Plate for a submersible's electronics, standing across the dry hull. Coordinates in mm from the hull's axis, x across and y up.

- Hangs on four M8 mounts: (±190, ±70).
- Front, M3 spacers: x -75, 0, 75 at y -15 and -105; x 65, 145 at y 70 and 120; x -155, -55 at y 65 and 125.
- Back: 0.54 kg battery, M4 at (-149, 95) and (-61, 95); drying cartridge, M6 at (-45, -55).
- Cable ties, upright bundles: (18, 110), (56, -150), (24, -150), (-26, 25), (-32, 145), (125, 5). Level: (-155, 10). At 35 degrees: (160, -40). At 135: (-150, -50).
- Harnesses pass at both sides, at mid-height.
- Goes in through a 500 mm opening.
- 25 a year.

The parts weigh little, so threads set the thickness. In 6 mm plate, M3 gets two diameters of thread and M6 gets one. Everything screws straight in, and no nut can come loose among the boards.

The outline is a 436 mm circle cut to 330 mm high, which passes the 500 mm opening. It leaves 11 mm of metal outside the mounts' holes. A round notch of 45 mm radius at each side lets the harnesses through.

For each cable tie there are two 6 mm holes, 12 mm apart and set across the bundle. The tie goes round the 6 mm bridge between them, so no separate clips are needed.

The laser cuts the outline and the plain holes in marine aluminium. The threaded holes are drilled and tapped in a jig.

CAD program (OpenSCAD, mm):

```openscad
// Rack panel.

$fn = 96;

function polar(radius, degrees) = radius * [cos(degrees), sin(degrees)];
function corners(x, y) = [[-x, -y], [x, -y], [x, y], [-x, y]];

eps = 0.1;

CLEAR_M8 = 9;

TABS = corners(190, 70);
PANEL_R = 218;
PANEL_H = 165;
PANEL_T = 6;
PANEL_NOTCH = 45;
BOARD_INSET = 5;
CONTROL_BOARD = [160, 100];
LINK_BOARD = [90, 60];
SUPPLY_BOARD = [110, 70];
CONTROL_AT = [0, -60];
LINK_AT = [105, 95];
SUPPLY_AT = [-105, 95];
RESERVE_AT = [-105, 95];
RESERVE_SCREW = 44;
DESICCANT_AT = [-45, -55];
RACK_TIES = [  // x, y, turn
    [-155, 10, 0],    // power in
    [160, -40, 35],   // signals in
    [18, 110, 90],    // compass
    [56, -150, 90],   // leak
    [24, -150, 90],   // tilt
    [-26, 25, 90],    // beacon low
    [-32, 145, 90],   // beacon high
    [125, 5, 90],     // camera
    [-150, -50, 135]  // cell
];

function board_spots(size, at) =
    let (across = size.x / 2 - BOARD_INSET, up = size.y / 2 - BOARD_INSET)
    [for (p = concat(corners(across, up), size == CONTROL_BOARD ? [[0, -up], [0, up]] : [])) at + p];

function unit_spots(at, screw) = [for (side = [-1, 1]) at + [side * screw, 0]];

RACK_SPACERS = concat(
    board_spots(CONTROL_BOARD, CONTROL_AT),
    board_spots(LINK_BOARD, LINK_AT),
    board_spots(SUPPLY_BOARD, SUPPLY_AT)
);

// Threads are plain, at the major diameter.
module drill(size, spots) {
    for (p = spots)
        translate([p.x, p.y, -eps])
            cylinder(d = size, h = PANEL_T + 2 * eps);
}

// Each cable tie goes round a bridge between two holes.
function tie_holes(ties) =
    [for (tie = ties, side = [-90, 90]) [tie.x, tie.y] + polar(6, tie.z + side)];

module outline() {
    difference() {
        intersection() {
            circle(PANEL_R, $fn = 720);
            square([2 * PANEL_R, 2 * PANEL_H], center = true);
        }
        for (x = [-PANEL_R, PANEL_R])  // ways for the harnesses
            translate([x, 0])
                circle(PANEL_NOTCH, $fn = 360);
        for (p = TABS)
            translate(p)
                circle(d = CLEAR_M8);
        for (p = tie_holes(RACK_TIES))
            translate(p)
                circle(3);
    }
}

difference() {
    linear_extrude(PANEL_T)
        outline();
    drill(3, RACK_SPACERS);
    drill(4, unit_spots(RESERVE_AT, RESERVE_SCREW));
    drill(6, [DESICCANT_AT]);
}
```
